- Job: the right-hand side member of a driverless vehicle's chassis; it also forms the visible lower flank.
- Datum: middle of the length, outer face, underside.
- End walls meet it at ±645 mm. Three cross members, 25 wide and 35 high, join it at 135, 295 and −295, starting 10 up. The floor plate's edge lies 30 inward.
- Two cabinets stand on it, 100 up. Their M6 screws go in from below at 230.75, 410.75, 590.75, −375.25 and −595.25, all 16.5 inward. Their 6 mm dowels are pressed into it at 470.75 and −425.25.
- Docking sensors look out at ±73, 73 up, through 22 mm. Each has two M3 screws, 10 to either side and 16 lower.
- Rubber pads with M6 studs hang below at ±630, 19 inward.
- Load: 2.2 kN, taken midway between axles 1,070 apart.
- Indoor use; 60 a year.

The cabinet screws must be driven from below, yet the rail has to be stiff and close the flank. An open channel does both. I use S235, 100 high, 30 deep and 4 thick, sawn to 1,290 mm, with its back outward.

The load gives 2,200 × 1,070 / 4 = 590 N·m. The section modulus is about 16 cm³, so the stress is 36 MPa, and much the same beside the sensor openings.

Each cabinet screw has a 7 mm hole in the top flange and a 14 mm hole straight below it in the bottom flange, which passes the 10 mm screw head and its key. The 6 mm dowel holes are in the top flange, and are reamed to H7 after drilling, so that they hold their pins. The bottom flange is thinner than an M6 thread needs, so its 8.7 mm holes take pressed-in nuts for the pads.

All holes are drilled after welding, so that weld shrinkage doesn't shift the cabinets.

The model, in CadQuery:

```python
"""Right rail. The origin is the middle of its length, on the outer face and at mid-height, 50 above the underside; x points to the vehicle's front, y inward."""

import cadquery as cq

HALF_W = 300
SKIRT_Z = 20
CHASSIS_Z = 120
RECESS_X = 648
FRONT_BAY, REAR_BAY = 149, 298  # from the middle of the vehicle to the nearest wall of each cabinet
RAIL_W = 30
RAIL_T = 4
WALL_T = 3
RAIL_H, RAIL_HALF, RAIL_Z = CHASSIS_Z - SKIRT_Z, RECESS_X - WALL_T, (SKIRT_Z + CHASSIS_Z) / 2
EYE_X, EYE_Z, EYE_D, EYE_SCREWS = 73, 93, 22, [(-10, -16), (10, -16)]  # round openings of the docking sensors
TIP_X = 630
TIP_Y = 281
ACCESS_D = 14
DOWEL_D = 6
DOWEL_X = 60
SKIN = 1.5
TUBE = 30
RIVET_HEAD = 1
POST_Y, POST_IN = HALF_W - SKIN - TUBE / 2, SKIN + RIVET_HEAD
SILL_END = 640
SILL_PITCHES = {FRONT_BAY: (-180, 0, 180), REAR_BAY: (-110, 110)}
CLEAR = {3: 3.4, 4: 4.5, 5: 5.5, 6: 6.6, 8: 9, 10: 11, 12: 13.5}
FIXING_HOLE = 7
CLINCH_HOLE = {4: 5.4, 6: 8.7}
SIDES = (-1, 1)


def sill_middle(bay):
    return (bay + POST_IN + TUBE + SILL_END) / 2


def sill_screw_xs(bay):
    return [sill_middle(bay) + x for x in SILL_PITCHES[bay]]


rail = (
    cq.Workplane("YZ")
    .polyline([
        (0, -RAIL_H / 2),
        (RAIL_W, -RAIL_H / 2),
        (RAIL_W, -RAIL_H / 2 + RAIL_T),
        (RAIL_T, -RAIL_H / 2 + RAIL_T),
        (RAIL_T, RAIL_H / 2 - RAIL_T),
        (RAIL_W, RAIL_H / 2 - RAIL_T),
        (RAIL_W, RAIL_H / 2),
        (0, RAIL_H / 2),
    ])
    .close()
    .extrude(RAIL_HALF, both=True)
)

top = cq.Workplane("XY", origin=(0, 0, RAIL_H / 2 - RAIL_T))
bottom = cq.Workplane("XY", origin=(0, 0, -RAIL_H / 2))
for end, bay in ((1, FRONT_BAY), (-1, REAR_BAY)):
    screws = [(end * x, HALF_W - POST_Y) for x in sill_screw_xs(bay)]
    dowel = (end * sill_middle(bay) + DOWEL_X, HALF_W - POST_Y)
    rail = (
        rail
        .cut(top.pushPoints(screws).circle(FIXING_HOLE / 2).extrude(RAIL_T))
        .cut(bottom.pushPoints(screws).circle(ACCESS_D / 2).extrude(RAIL_T))
        .cut(top.pushPoints([dowel]).circle(DOWEL_D / 2).extrude(RAIL_T))
    )

tips = [(s * TIP_X, HALF_W - TIP_Y) for s in SIDES]
rail = rail.cut(bottom.pushPoints(tips).circle(CLINCH_HOLE[6] / 2).extrude(RAIL_T))

eyes = [(s * EYE_X, EYE_Z - RAIL_Z) for s in SIDES]
eye_screws = [(x + dx, z + dz) for x, z in eyes for dx, dz in EYE_SCREWS]
web = cq.Workplane("XZ")
rail = (
    rail
    .cut(web.pushPoints(eyes).circle(EYE_D / 2).extrude(-RAIL_T))
    .cut(web.pushPoints(eye_screws).circle(CLEAR[3] / 2).extrude(-RAIL_T))
)

result = rail
```
